A welding positioner has two shelves on which a crane sets down heavy beams. This part stiffens the corner under a shelf.

- The shelf is a steel plate 20 mm thick. It lies on the top edge of an upright steel bar and stands out 180 mm from the bar's front face.
- The bar reaches 90 mm down from the shelf's underside.
- Two of these parts support each shelf, 250 mm to either side of its middle. Screw heads 24 mm across stand on the bar 345 mm from the middle.
- Each part carries up to 3.5 kN, since the load may lie off the middle. At worst this acts at the shelf's front edge, as a beam touches down.
- It is joined permanently to both plates, in a hall with weld spatter.
- 200 are needed a year.

Both neighbours are weldable steel, so the rib is a flat piece of 15 mm S235, laser-cut, welded in and then painted.

It runs 160 mm along the shelf and 80 mm down the bar. That leaves 20 mm at the shelf's edge and 10 mm at the bar's foot for the weld to go round. The sloping edge follows the bending moment, which falls toward the front. At the bar, 3,500 N × 180 mm on a section of 15 x 80 mm gives 39 MPa. At the tip the rib is 12 mm deep. Even if it carried the load there without the shelf, it would see 3,500 × 20 / 360 = 194 MPa, below the steel's 235 MPa.

Both ends are blunt, 12 and 15 mm wide, because a sharp point would burn away in welding. The inner corner is square, so any weld between shelf and bar has to stop short of it.

The part in FreeCAD (millimetres):

```python
"""Shelf rib."""

import FreeCAD as App
import Part
from FreeCAD import Vector

GUSSET_T = 15
SHELF_RIB = [(0, 0), (0, -80), (15, -80), (160, -12), (160, 0)]

corners = SHELF_RIB
thickness = GUSSET_T

points = [Vector(x, y, -thickness / 2) for x, y in corners]
outline = Part.makePolygon(points + points[:1])
rib = Part.Face(outline).extrude(Vector(0, 0, thickness))

result = rib
Part.show(result)
```
